Climbing into our dumper's cab, the driver needs something to hold with the forward hand. Put a handhold on the cab's front wall, at the corner next to the ladder.

Use the cab floor as zero height. The front wall is upright, 3 mm sheet, and flat up to 480 mm; above that the windscreen leans back. Behind the sheet stands a vertical steel tube, 60 mm wide, and the handhold should bear on that rather than on bare sheet.

It must suit a thick winter glove and take 1 kN in any direction. The whole machine may be 6.6 m long and is 5.8 m without this part, so don't reach out further than needed. One per machine, 40 a year.

A single bent tube gives a smooth grip with only two ends to weld. I take S235 tube of 33.7 × 2.6 mm, which a gloved hand closes round, and bend it twice to a radius of 80 mm into a U.

Its legs meet the wall 47 and 427 mm above the floor. Both lie on the flat part, below the windscreen, and at 33.7 mm wide they fit in front of the 60 mm tube behind the sheet. Between the bends there is a straight upright grip of 220 mm.

The grip's centre stands 150 mm off the wall, which leaves 133 mm clear for the glove and reaches only 167 mm out from the wall. If one leg took the full 1 kN sideways, it would see 0.15 kNm on 1.84 cm³, or 82 MPa. Mild steel is enough, and it bends easily.

The part in build123d (millimetres):

```python
"""Door rail. Z is the height over the ground, with the cab floor at 1323; Y runs forward from the wall's outer face."""

from build123d import *

RAIL_TUBE = 33.7
RAIL_WALL = 2.6
RAIL_BEND = 80
DOOR_RAIL_Z = (1370, 1750)
DOOR_RAIL_OUT = 150
DOOR_RAIL = [(0, 0, DOOR_RAIL_Z[0]), (0, DOOR_RAIL_OUT, DOOR_RAIL_Z[0]), (0, DOOR_RAIL_OUT, DOOR_RAIL_Z[1]), (0, 0, DOOR_RAIL_Z[1])]
points = DOOR_RAIL
d = RAIL_TUBE
wall = RAIL_WALL
radius = RAIL_BEND

with BuildPart() as part:
    with BuildLine() as path:
        FilletPolyline(*points, radius=radius)
    with BuildSketch(Plane(points[0], z_dir=Vector(points[1]) - Vector(points[0]))):
        Circle(d / 2)
        Circle(d / 2 - wall, mode=Mode.SUBTRACT)
    sweep(path=path.wire())

result = part.part
```
